At the tail of a small camera drone, a video antenna has to point backward and up, about 30° from level, and survive being knocked. Its holder rides on two round standoffs with a fine straight knurl, 5 mm across and 14.2 mm apart, between plates 35 mm apart; the upper plate reaches 6.8 mm behind the standoffs' axes in two horns, rounded to 1.5 mm, and the notch between them is 8.6 mm wide at its mouth and goes in as far as those axes. The pilot sets its height by hand over at least 15 mm, and it must then stay put under vibration. The antenna screws onto an SMA bulkhead jack with a 1/4-36 thread and an 8 mm hexagon, which comes in from the front with its coaxial lead and must not turn when the nut is tightened. The maker needs 3,000 a year and does not print soft plastics.

A soft part can give in a crash and grip the standoffs by itself, so this one is moulded in TPU. The sleeves run free, 5.3 mm wide near the foot and drafted to just over 5 mm, and only a 1.5 mm band at the top of each, 4.8 mm in bore, is stretched on the post. About 25 N should slide it, an estimate to be tested.

The body is 15 mm high. The cup meets the upper plate before the body does, which leaves 17.5 mm of travel.

The cup is 18.5 mm outside and 15 mm inside, 8 mm deep, and takes the nut and the antenna's plug. Behind it a 2.5 mm floor with a 6.5 mm hole holds the jack, and a channel with two flats keeps the hexagon from turning. That channel opens downward, so one slide from below forms it together with the sleeves. The cup lies askew to every mould movement, so a loose pin cores it.

The model, in CadQuery:

```python
"""Antenna holder. Its origin lies midway between the standoffs' axes, level with the sleeves' lower ends; +y is forward and +z up.

REAR_POST, CUP_MOUTH and HOLDER_Z are places on the whole drone, from its middle and the floor."""

import math
import cadquery as cq

REAR_POST = (7.1, -63.5)
HOLDER_DRAFT, SLEEVE_DRAFT = 1, 0.5
HOLDER_Z, HOLDER_W, HOLDER_DEPTH, HOLDER_H = 21, 22.2, 8, 15
HOLDER_BACK_R, HOLDER_EDGE_R = 4, 0.7
FLANGE_W, FLANGE_T, FLANGE_R = 24, 2, 2  # the front wall stands out beside the sleeves
SLEEVE_BORE, SLEEVE_LEAD_IN = 5.3, 0.3  # runs free on the standoff
GRIP_BORE, GRIP_L = 4.8, 1.5  # only this band at the top of each sleeve is stretched: about 25 N slides the holder
SLIT_W, SLIT_H = 4, 9  # opens the sleeves' lower part to the jack's channel, where a wall would be a skin
CORING_W, CORING_H = 5.4, 13  # between the sleeves
CUP_MOUTH, CUP_TILT = (-80.2, 35.2), 30
CUP_D, CUP_L, CUP_BLEND, CUP_BORE, CUP_DEPTH = 18.5, 9, 4, 15, 8
NECK_D, NECK_END = 12.4, 18
SMA_HOLE, SMA_PANEL, SMA_HEX = 6.5, 2.5, 8  # SMA bulkhead: 1/4-36 thread and a hexagon that the channel keeps from turning


def symmetric(half):
    return half + [(-x, y) for x, y in half[::-1] if x]


SLEEVES = [(REAR_POST[0], 0), (-REAR_POST[0], 0)]
MOUTH = cq.Vector(0, CUP_MOUTH[0] - REAR_POST[1], CUP_MOUTH[1] - HOLDER_Z)
INWARD = cq.Vector(0, math.cos(math.radians(CUP_TILT)), -math.sin(math.radians(CUP_TILT)))
ALONG_CUP = cq.Plane(origin=MOUTH, xDir=INWARD, normal=(1, 0, 0))
POCKET_START, HOLDER_SLOPE = CUP_DEPTH + SMA_PANEL, math.tan(math.radians(HOLDER_DRAFT))


def antenna_cup():
    shoulder = MOUTH + INWARD * CUP_L
    return (
        cq.Workplane(ALONG_CUP)
        .polyline([(0, 0), (NECK_END, 0), (NECK_END, NECK_D / 2), (CUP_L, CUP_D / 2), (0, CUP_D / 2)])
        .close()
        .revolve(360, (0, 0, 0), (1, 0, 0))
        .edges(cq.selectors.NearestToPointSelector(shoulder.toTuple()))
        .fillet(CUP_BLEND)
        .edges(cq.selectors.NearestToPointSelector(MOUTH.toTuple()))
        .fillet(HOLDER_EDGE_R)
    )


def antenna_bore():
    return (
        cq.Workplane(ALONG_CUP)
        .polyline([(0, 0), (POCKET_START, 0), (POCKET_START, SMA_HOLE / 2), (CUP_DEPTH, SMA_HOLE / 2 + SMA_PANEL * HOLDER_SLOPE),
                   (CUP_DEPTH, CUP_BORE / 2 - CUP_DEPTH * HOLDER_SLOPE), (0, CUP_BORE / 2)])
        .close()
        .revolve(360, (0, 0, 0), (1, 0, 0))
        .edges("%CIRCLE")
        .edges(cq.selectors.RadiusNthSelector(-2))  # round the cup's floor
        .fillet(HOLDER_EDGE_R)
    )


def jack_channel(reach=NECK_END):
    """Takes the jack's hexagon between two flats, and is open downward and to the front"""
    side, flat = SMA_HEX * math.tan(math.radians(30)), SMA_HEX / 2
    return (
        cq.Workplane(cq.Plane(origin=MOUTH + INWARD * POCKET_START, xDir=(-1, 0, 0), normal=INWARD))
        .polyline(symmetric([(0, side), (flat, side / 2), (flat + reach * HOLDER_SLOPE, side / 2 - reach)]))
        .close()
        .extrude(reach)
    )


def sleeve_cores():
    """The two bores with their gripping bands, the slit across them and the coring between them."""
    bore_r, grip_r, grip_z = SLEEVE_BORE / 2, GRIP_BORE / 2, HOLDER_H - GRIP_L
    bore = (
        cq.Workplane("XZ")
        .polyline([(0, 0), (bore_r + SLEEVE_LEAD_IN, 0), (bore_r, SLEEVE_LEAD_IN),
                   (bore_r - grip_z * math.tan(math.radians(SLEEVE_DRAFT)), grip_z - SLEEVE_LEAD_IN),
                   (grip_r, grip_z), (grip_r, HOLDER_H), (0, HOLDER_H)])
        .close()
        .revolve(360, (0, 0, 0), (0, 1, 0))
    )
    cores = cq.Workplane("XY").rect(2 * REAR_POST[0], SLIT_W).extrude(SLIT_H, taper=HOLDER_DRAFT)
    cores = cores.union(cq.Workplane("XY").rect(CORING_W, SLIT_W).extrude(CORING_H, taper=HOLDER_DRAFT))
    for x, y in SLEEVES:
        cores = cores.union(bore.translate((x, y, 0)))
    return cores


drop = FLANGE_W / 2 * HOLDER_SLOPE
half = (
    cq.Workplane("YZ")
    .moveTo(-HOLDER_DEPTH / 2, 0)
    .rect(2 * HOLDER_DEPTH, HOLDER_H, centered=False)
    .extrude(HOLDER_W / 2, taper=HOLDER_DRAFT)
    .faces(">X").edges("<Y")
    .fillet(HOLDER_BACK_R)
)
half = (
    half.edges()
    .filter(lambda e: e.Center().x > 1 and e.Center().y < HOLDER_DEPTH and abs(e.Center().z - HOLDER_H / 2) > 1)
    .fillet(HOLDER_EDGE_R)
)
holder = half.mirror("YZ", union=True)
flange = (
    cq.Workplane("XZ", origin=(0, HOLDER_DEPTH / 2, 0))
    .polyline(symmetric([(0, HOLDER_H), (FLANGE_W / 2, HOLDER_H - drop), (FLANGE_W / 2, drop), (0, 0)]))
    .close()
    .extrude(FLANGE_T)
    .edges("|Y and (<X or >X)")
    .fillet(FLANGE_R)
)
# the front falls back to both sides by the draft
front = (
    cq.Workplane("XY", origin=(0, HOLDER_DEPTH / 2, -1))
    .polyline(symmetric([(0, 0), (FLANGE_W, -FLANGE_W * HOLDER_SLOPE), (FLANGE_W, 2 * HOLDER_DEPTH), (0, 2 * HOLDER_DEPTH)]))
    .close()
    .extrude(HOLDER_H + 2)
)

result = (
    holder.union(flange)
    .union(antenna_cup())
    .cut(front)
    .cut(antenna_bore())
    .cut(jack_channel())
    .cut(sleeve_cores())
)
```
